This is the inner floor of a small walking robot, 50,000 a year, held in grooves 1.7 mm high from z = 46.4 in two body shells of 32.3 mm inner radius, flat in front at y = -18 (z from the table, y backward from the body's axis). At x = ±18.5, y = 0 it guides two hip sleeves, 10.4 mm across, turning ±30° between a 12.6 mm flange at z = 52.1 and a thrust ring at z = 46.4, and a three-core lead with a 5.5 × 2.8 mm plug passes 9.7 mm behind each hip axis. It also holds two servos by lugs at z = 65.5 with holes at y = -8.75 and 19.25, and a battery 20 mm square centred at y = 3.8 that needs 2 mm in front to swell, whose cover sits at z = 58 with screws at (12.5, -10) and (0, 17.7); a lamp board stands upright in front, its back at y = -12.9 from z = 49.5 up; one hip may be pulled down with 50 N, and each servo gives 0.12 N·m.

Floor, bearings, servo posts and battery tub all stand in one direction, so one straight-pull ABS moulding can hold their positions to each other.

The floor is 1.5 mm thick, with 0.1 mm of play above and below in its grooves. Collars rise to z = 52 and make each bearing 5.5 mm long. The 50 N pull lands on about 25 mm² of collar top, or 2 MPa on average. Webs tie the collars to the tub and toward the rim, since the thin floor alone would flex there.

Four posts reach the servo lugs at z = 65.5. They are cored from below to avoid thick plastic, and a rib stands behind each servo. The two front posts are 4.4 mm across at the root, which leaves 0.29 mm between them and the hip flanges. At the rear posts' 4.8 mm they would stand only 0.09 mm clear, less than the 0.125 mm that a sleeve can shift in its bore, so a turning flange could rub on its post. The tub has 1.5 mm walls and is 22.3 mm long inside, which leaves the swelling room. Two keys on its rim locate the cover.

Behind each hip, a curved slot 3.6 mm wide passes the plug and lets the lead swing with the leg.

The part in FreeCAD (millimetres):

```python
"""Cradle."""

import math
import FreeCAD as App
import Part
from FreeCAD import Vector

DRAFT = 0.6  # degrees, on ribs, bosses and hidden faces
PLAY = 0.1  # a side, between mouldings that locate each other
FIT = 0.15  # a side, where that is across the whole body
RUN = 0.25  # on the diameter of a moulded bearing or a locating peg
LEAD_IN = 0.3
PILOT_D = 1.6
CLEAR_D = 2.2
BOSS_D = 4.4
HIP_X = 18.5
HIP_SWING = 30
BODY_R = 34
FACE_Y = -19.5
WALL, FACE_WALL = 1.7, 1.5  # the face is thinner, to let the light through
ROOM_R, ROOM_Y = BODY_R - WALL, FACE_Y + FACE_WALL
FLOOR_Z, FLOOR_T, LEDGE = 46.5, 1.5, 2.2  # the floor lies in a groove of both shells
FLOOR_TOP = FLOOR_Z + FLOOR_T
SERVO_L = 22.5
SERVO_W = 12
SHAFT_IN = 6
LUG_PITCH = 28
LUG_DOWN = 8.1
SERVO_MID, SERVO_END = SERVO_L / 2 - SHAFT_IN, SERVO_L - SHAFT_IN
HIP_SERVO_Z = 57.4
SLEEVE_D = 10.4
COLLAR_D, COLLAR_TOP = 13.8, 52
LEAD_R, LEAD_SLOT = 9.7, 3.6  # the ankle lead's plug passes straight through this slot
CELL_W = 20
CELL_R = 2
CELL_Y = 3.8
CELL_SWELL = 2  # free room in front of the pack, whose pouches grow thicker with age
CELL_FRONT, CELL_BACK = CELL_Y - CELL_W / 2 - CELL_SWELL, CELL_Y + CELL_W / 2
TUB_TOP = 58
TUB_WALL = 1.5
COVER_SLOT = 8
EAR_REACH = 5.9
EARS = [(CELL_W / 2 - CELL_R, CELL_FRONT + CELL_R, -40), (0, CELL_BACK - CELL_R, 90)]  # root and direction; the front one turns aside from the lamp board
COVER_SCREWS = [(x + EAR_REACH * math.cos(math.radians(turn)), y + EAR_REACH * math.sin(math.radians(turn))) for x, y, turn in EARS]
NICK = 0.001  # radius at the foot of an inside corner, which the draft opens into a cone


def slope(length, angle=DRAFT):
    return length * math.tan(math.radians(angle))


def draw(outline, z):
    """The closed wire through corners (x, y) and arcs (x, y, radius, start, end)."""
    runs = []
    for x, y, *arc in outline:
        if arc:
            radius, start, end = arc
            angles = [math.radians(a) for a in (start, (start + end) / 2, end)]
            runs.append([Vector(x + radius * math.cos(a), y + radius * math.sin(a), z) for a in angles])
        else:
            runs.append([Vector(x, y, z)])
    edges = []
    for run, following in zip(runs, runs[1:] + runs[:1]):
        if len(run) == 3:
            edges.append(Part.Arc(*run).toShape())
        if run[-1].distanceToPoint(following[0]) > 1e-6:
            edges.append(Part.makeLine(run[-1], following[0]))
    return Part.Wire(edges)


def drafted(z, height, outline, *sizes):
    """A solid that stands on an outline at z and narrows with the draft."""
    foot = draw(outline(*sizes), z)
    head = draw(outline(*sizes, inset=slope(abs(height))), z + height)
    return Part.makeLoft([foot, head], True, True)


def patch(x0, x1, y0, y1, radius=0, inset=0):
    if radius:
        r = radius - inset
        return [
            (x0 + radius, y0 + radius, r, 180, 270),
            (x1 - radius, y0 + radius, r, 270, 360),
            (x1 - radius, y1 - radius, r, 0, 90),
            (x0 + radius, y1 - radius, r, 90, 180),
        ]
    x0, x1, y0, y1 = x0 + inset, x1 - inset, y0 + inset, y1 - inset
    return [(x0, y0), (x1, y0), (x1, y1), (x0, y1)]


def d_shape(radius, flat):
    """A disc cut flat toward the face."""
    turn = math.degrees(math.asin(flat / radius))
    return [(0, 0, radius, turn, 180 - turn)]


def pilot(depth):
    """The cored hole for a thread-forming screw, from z = 0 down, with its lead-in."""
    mouth = PILOT_D / 2 + 0.03
    points = [(0, 0), (0, -depth), (mouth - slope(depth), -depth), (mouth, -LEAD_IN), (CLEAR_D / 2, 0), (0, 0)]
    profile = Part.Face(Part.makePolygon([Vector(x, 0, z) for x, z in points]))
    return profile.revolve(Vector(0, 0, 0), Vector(0, 0, 1), 360)


HIP_LUG_Z = HIP_SERVO_Z + LUG_DOWN
HIP_SCREWS = [(s * HIP_X, SERVO_MID + k * LUG_PITCH / 2) for s in (1, -1) for k in (-1, 1)]
KEY_H, POST_CORE = 2.5, 8.5  # the tub's keys in the cover's slots; the holes under the servo posts


def cell_outline(grow, inset=0):
    """The pack, and the room that it swells into."""
    half = CELL_W / 2 + grow
    return patch(-half, half, CELL_FRONT - grow, CELL_BACK + grow, CELL_R + grow, inset)


def ear_outline(inset=0):
    """A lug around a cover screw at the origin, with its root toward -x."""
    root, half = inset - EAR_REACH, BOSS_D / 2 - inset
    return [(root, -half), (0, 0, half, -90, 90), (root, half)]


def cover_ears():
    """The lugs at a front corner of the cell and behind it, by which its cover is screwed to the tub."""
    ear = drafted(0, TUB_TOP - FLOOR_TOP, ear_outline)
    return [
        ear.rotated(Vector(0, 0, 0), Vector(0, 0, 1), turn).translated(Vector(x, y, FLOOR_TOP))
        for (x, y), (_, _, turn) in zip(COVER_SCREWS, EARS)
    ]


def inside_corner(x, y, radius, turn, start, end, inset):
    """The corner between a disc and a straight side that meets it at the angle turn."""
    reach = radius + NICK
    a = math.radians(turn)
    return (x + reach * math.cos(a), y + reach * math.sin(a), NICK + inset, start, end)


def meeting(radius, level):
    """The angle at which a straight side, level above the centre, meets a disc."""
    return math.degrees(math.asin((level + NICK) / (radius + NICK)))


def post_outline(inset=0):
    """The right rear servo post, and the rib that the servo stands against."""
    x, y, radius = HIP_X, SERVO_MID + LUG_PITCH / 2, BOSS_D / 2 + 0.2
    x0, x1 = HIP_X - SERVO_W / 2 + inset, HIP_X + SERVO_W / 2 - 1 - inset
    y0, y1 = SERVO_END + PLAY, SERVO_END + PLAY + TUB_WALL
    a = meeting(radius, y1 - y)
    return [
        (x0, y0 + inset),
        (x1, y0 + inset),
        (x1, y1 - inset),
        inside_corner(x, y, radius, a, 270, 180 + a, inset),
        (x, y, radius - inset, a, 180 - a),
        inside_corner(x, y, radius, 180 - a, -a, -90, inset),
        (x0, y1 - inset),
    ]


def collar_outline(inset=0):
    """The right collar, tied to the tub and buttressed toward the rim."""
    x, radius = HIP_X, COLLAR_D / 2
    x0, tie = CELL_W / 2 + FIT + TUB_WALL - 0.5 + inset, 3.5
    x1, rib = ROOM_R - LEDGE - inset, TUB_WALL / 2
    a, b = meeting(radius, rib), meeting(radius, tie)
    return [
        (x1, inset - rib),
        (x1, rib - inset),
        inside_corner(x, 0, radius, a, 270, 180 + a, inset),
        (x, 0, radius - inset, a, 180 - b),
        inside_corner(x, 0, radius, 180 - b, -b, -90, inset),
        (x0, tie - inset),
        (x0, inset - tie),
        inside_corner(x, 0, radius, 180 + b, 90, b, inset),
        (x, 0, radius - inset, 180 + b, 360 - a),
        inside_corner(x, 0, radius, -a, 180 - a, 90, inset),
    ]


def lead_slot(x):
    """The arc-shaped slot behind a hip."""
    start, end, half = 93 - HIP_SWING, 87 + HIP_SWING, LEAD_SLOT / 2
    a, b = math.radians(start), math.radians(end)
    return [
        (x, 0, LEAD_R + half, start, end),
        (x + LEAD_R * math.cos(b), LEAD_R * math.sin(b), half, end, end + 180),
        (x, 0, LEAD_R - half, end, start),
        (x + LEAD_R * math.cos(a), LEAD_R * math.sin(a), half, start + 180, start + 360),
    ]


def make_cradle():
    """The body's floor, with the hip bearings, the servo posts and the tub that the cell stands in"""
    hips = [(-HIP_X, 0), (HIP_X, 0)]
    tub_h, tub_out = TUB_TOP - FLOOR_TOP, CELL_W / 2 + FIT + TUB_WALL
    post_h = HIP_LUG_Z - FLOOR_TOP

    floor = Part.Face(draw(d_shape(ROOM_R - FIT, ROOM_Y + FIT), FLOOR_Z)).extrude(Vector(0, 0, FLOOR_T))
    tub = drafted(FLOOR_TOP, tub_h, cell_outline, FIT + TUB_WALL)

    # keys for the cover
    keys = drafted(TUB_TOP, KEY_H, patch, 0.2 - tub_out, tub_out - 0.2, CELL_Y + FIT - COVER_SLOT / 2, CELL_Y - FIT + COVER_SLOT / 2)
    rims = [e for e in keys.Edges if e.CenterOfMass.z > TUB_TOP + KEY_H - 0.001 and e.BoundBox.XLength > 1]
    keys = keys.makeChamfer(2 * LEAD_IN, rims)

    # servo posts, and the ribs that the servos stand against
    front_post = Part.makeCone(BOSS_D / 2, BOSS_D / 2 - slope(post_h), post_h, Vector(HIP_X, SERVO_MID - LUG_PITCH / 2, FLOOR_TOP))  # the front posts are slimmer, to clear the hip flanges
    rear_post = drafted(FLOOR_TOP, post_h, post_outline)
    web = drafted(FLOOR_TOP, post_h, patch, HIP_X - BOSS_D / 2, HIP_X + BOSS_D / 2, SERVO_END + 1, SERVO_MID + LUG_PITCH / 2 - 1.1)

    # collars, tied to the tub and buttressed toward the rim
    collar = drafted(FLOOR_TOP, COLLAR_TOP - FLOOR_TOP, collar_outline)

    right = [front_post, rear_post, web, collar]
    left = [shape.mirror(Vector(0, 0, 0), Vector(1, 0, 0)) for shape in right]
    cradle = floor.multiFuse([tub, keys] + cover_ears() + right + left).removeSplitter()

    # the room for the cell
    depth = tub_h + KEY_H
    cradle = cradle.cut(drafted(TUB_TOP + KEY_H, -depth, cell_outline, FIT + slope(depth)))

    bore, length = (SLEEVE_D + RUN) / 2, COLLAR_TOP - FLOOR_Z
    for x, y in hips:
        cradle = cradle.cut(Part.makeCone(bore - slope(length), bore, length, Vector(x, y, FLOOR_Z)))
        cradle = cradle.cut(Part.makeCone(bore - LEAD_IN, bore + LEAD_IN, 2 * LEAD_IN, Vector(x, y, COLLAR_TOP - 2 * LEAD_IN)))

    for x, y, z in [(x, y, HIP_LUG_Z) for x, y in HIP_SCREWS] + [(x, y, TUB_TOP) for x, y in COVER_SCREWS]:
        cradle = cradle.cut(pilot(8.5).translated(Vector(x, y, z)))

    # the posts are cored from below
    for x, y in HIP_SCREWS:
        cradle = cradle.cut(Part.makeCone(CLEAR_D / 2, CLEAR_D / 2 - slope(POST_CORE), POST_CORE, Vector(x, y, FLOOR_Z)))

    # the ankle leads swing in these slots
    for x, _ in hips:
        cradle = cradle.cut(Part.Face(draw(lead_slot(x), FLOOR_Z)).extrude(Vector(0, 0, FLOOR_T)))
    return cradle.removeSplitter()


result = make_cradle()
Part.show(result)
```
